- One of two opposed handles by which a user turns a hand die stock; 40,000 are needed a year, for a cheap tool.
- It fits a zinc boss. Measured inward from the boss's end face: a 6.5 mm reamed socket 6.6 mm deep, its mouth countersunk to 6.9 mm, then an M6 x 1 thread to 14.1 mm. The flat end face is 8.2 mm across.
- The tool's turning axis is 30.5 mm behind that face, square to the handle.
- Two hands together give 10 N m, at no more than 70 N each, pushing 20 mm in from the free ends. At times one handle takes the full 10 N m and must not stay bent.
- The free end may reach 89 mm from the face.
- It must not unscrew as the tool is turned back and forth.
- Bare hands, cutting oil, steel chips.

The 70 N limit puts the free end at least 61 mm from the boss face. At 74.5 mm, each hand pushes with 59 N, or one hand with 118 N, 54.5 mm from the face: 6.4 N m.

Free-cutting steel bar of 7.94 mm, left as drawn, sees 131 MPa from that. It also gives the shoulder a 0.52 mm wide seat outside the countersink.

An M6 thread starting at the shoulder would see about 600 MPa at its root, above the steel's yield of about 440 MPa. A plain 6.46 mm spigot, 6 mm long, therefore takes the mouth of the socket, at 242 MPa. The M6 stud begins behind it and ends 12.6 mm from the shoulder. Low-strength thread locker fills the 0.04 mm of play and keeps the handle from unscrewing.

Both ends are turned in a collet. The free end is a full dome, kind to the palm, and the stud is chamfered to start easily. Zinc plating keeps off rust.

The model, in FreeCAD:

```python
"""Handle. Along z, with the shoulder at z = 0 and the stud below it."""

import math

import FreeCAD as App
import Part
from FreeCAD import Vector

IN = 25.4

boss_x = 30.5
overall = 210
handle_d = 5 / 16 * IN
handle_l = overall / 2 - boss_x
socket_d = 6.5  # reamed, clear of the tap
spigot_d = socket_d - 0.04
spigot_l = 6  # enters the socket before the thread bites
spigot_lead = 0.4  # a cone down to the stud
shoulder_r = 0.2
socket_depth = spigot_l + 0.6  # with room for the thread's run-out
stud_d = 6
stud_l = socket_depth + stud_d  # from the shoulder; ends 1.5 mm short of the end of the boss's thread
stud_chamfer = 0.7

c45 = math.cos(math.radians(45))

stud = Part.makePolygon([
    Vector(0, 0, handle_l),
    Vector(0, 0, -stud_l),
    Vector(stud_d / 2 - stud_chamfer, 0, -stud_l),
    Vector(stud_d / 2, 0, -stud_l + stud_chamfer),
    Vector(stud_d / 2, 0, -spigot_l - spigot_lead),
    Vector(spigot_d / 2, 0, -spigot_l),
    Vector(spigot_d / 2, 0, -shoulder_r),
])
shoulder = Part.Arc(
    Vector(spigot_d / 2, 0, -shoulder_r),
    Vector(spigot_d / 2 + shoulder_r * (1 - c45), 0, -shoulder_r * (1 - c45)),
    Vector(spigot_d / 2 + shoulder_r, 0, 0),
).toShape()
grip = Part.makePolygon([
    Vector(spigot_d / 2 + shoulder_r, 0, 0),
    Vector(handle_d / 2, 0, 0),
    Vector(handle_d / 2, 0, handle_l - handle_d / 2),
])
end = Part.Arc(
    Vector(handle_d / 2, 0, handle_l - handle_d / 2),
    Vector(handle_d / 2 * c45, 0, handle_l - handle_d / 2 * (1 - c45)),
    Vector(0, 0, handle_l),
).toShape()

profile = Part.Wire(stud.Edges + [shoulder] + grip.Edges + [end])
handle = Part.Face(profile).revolve(Vector(0, 0, 0), Vector(0, 0, 1), 360)

result = handle
Part.show(result)
```
